- Sets the volume of a 20–200 µL pipette: its lower end is the upper stop of the plunger. 50,000 a year.
- Datum: top face of a fixed plastic nut, M5 × 0.8 and 6.5 mm long, below which the narrowest bore is 9 mm.
- At 200 µL the lower end stands at −10.5 mm. It moves down 14.4 mm, in 18 turns, to 20 µL.
- Overwinding must be stopped half a turn beyond each end, against the fixed nut's two faces. A bought M4 × 0.5 nut, 7 mm across flats, may serve below.
- A drive sleeve turns the screw with up to 40 N·mm. It offers a slot 5.64 mm wide, up to 18.8 mm, with room for 7.2 mm across corners.
- A 2.5 mm plunger rod slides through the middle. Its plug presses up on the lower end with 5 N at 200 µL and 7.4 N at 20 µL.
- The setting must not creep under that push.
- Steam at 121 °C.

A rod through an M5 screw leaves little wall, so this is a metal part. Stainless 303 cuts freely and stands the steam. It is turned from 5.5 mm square bar in one set-up, so that bore, thread and stop faces run true.

- **Head:** the bar itself gives the square, 3 mm high, with its corners turned to 7 mm. It slides in the slot with 0.14 mm of play.
- **Stops:** the square's underside and the shoulder for the M4 nut stand 21.7 mm apart. That is the 6.5 mm nut, 14.4 mm of travel and 0.4 mm spare at each end. Winding up against the fixed nut tends to unscrew the M4 nut, so it is tightened to its shoulder with thread locker, but only to 0.2 N·m, five times the drive torque.
- **Bore:** 2.6 mm, for the 2.5 mm rod.
- **Reliefs:** one behind each thread gives the tool a run-out. At the upper one, 4 mm across, 40 N·mm / 10.3 mm³ = 4 MPa in torsion. The lower one leaves a 0.4 mm wall, but carries no drive torque in normal setting. Tightening the M4 nut to 0.2 N·m stretches it with about 200 / (0.2 × 4) = 250 N, or 66 MPa over 3.8 mm²; 1 N·m would give 330 MPa and could make it yield.
- **Creep:** the lead is 0.8 / (π × 4.5) = 0.057, too flat for the plunger's push to turn the screw.

CAD program (CadQuery, mm):

```python
"""Volume screw. Its square and its stop nut meet the two faces of the fixed nut, which ends the travel both ways.

Z counts from the screw's lower end, which at 200 µL stands 10.5 below the fixed nut's top face (DECK).
"""

import cadquery as cq

PITCH = 0.8
TURNS = 18
RISE, OVERRUN = PITCH * TURNS, PITCH / 2  # the stops lie half a turn beyond 20 and 200
DECK = 56.5
NUT_L = 6.5
SCREW_D = 5
SQUARE_AF, SQUARE_D, SQUARE_L, SCREW_BORE, SCREW_RELIEF, SCREW_RELIEF_D = 5.5, 7, 3, 2.6, 1.5, 4
STOP_D = 4
STOP_L = 3.6
THREAD_DEPTH = 0.3
RELIEF = 1
SCREW_LOW, SCREW_TOP = DECK - NUT_L - OVERRUN - STOP_L, DECK + RISE + OVERRUN + SQUARE_L
SCREW_L = SCREW_TOP - SCREW_LOW

r, stop_r, square = SCREW_D / 2, STOP_D / 2, SCREW_L - SQUARE_L
root, stop_root = SCREW_RELIEF_D / 2, stop_r - THREAD_DEPTH

head = (
    cq.Workplane("XY", origin=(0, 0, square))
    .rect(SQUARE_AF, SQUARE_AF)
    .extrude(SQUARE_L)
    .intersect(cq.Workplane("XY", origin=(0, 0, square)).circle(SQUARE_D / 2).extrude(SQUARE_L))
)

screw = (
    cq.Workplane("XZ")
    .polyline([
        (0, 0), (stop_root, 0), (stop_r, THREAD_DEPTH), (stop_r, STOP_L - RELIEF), (stop_root, STOP_L - RELIEF), (stop_root, STOP_L),
        (r - THREAD_DEPTH, STOP_L), (r, STOP_L + THREAD_DEPTH), (r, square - SCREW_RELIEF), (root, square - SCREW_RELIEF), (root, square), (0, square),
    ])
    .close()
    .revolve(360, (0, 0, 0), (0, 1, 0))
    .union(head)
    .faces(">Z")
    .workplane(origin=(0, 0, 0))
    .hole(SCREW_BORE)
)

result = screw
```
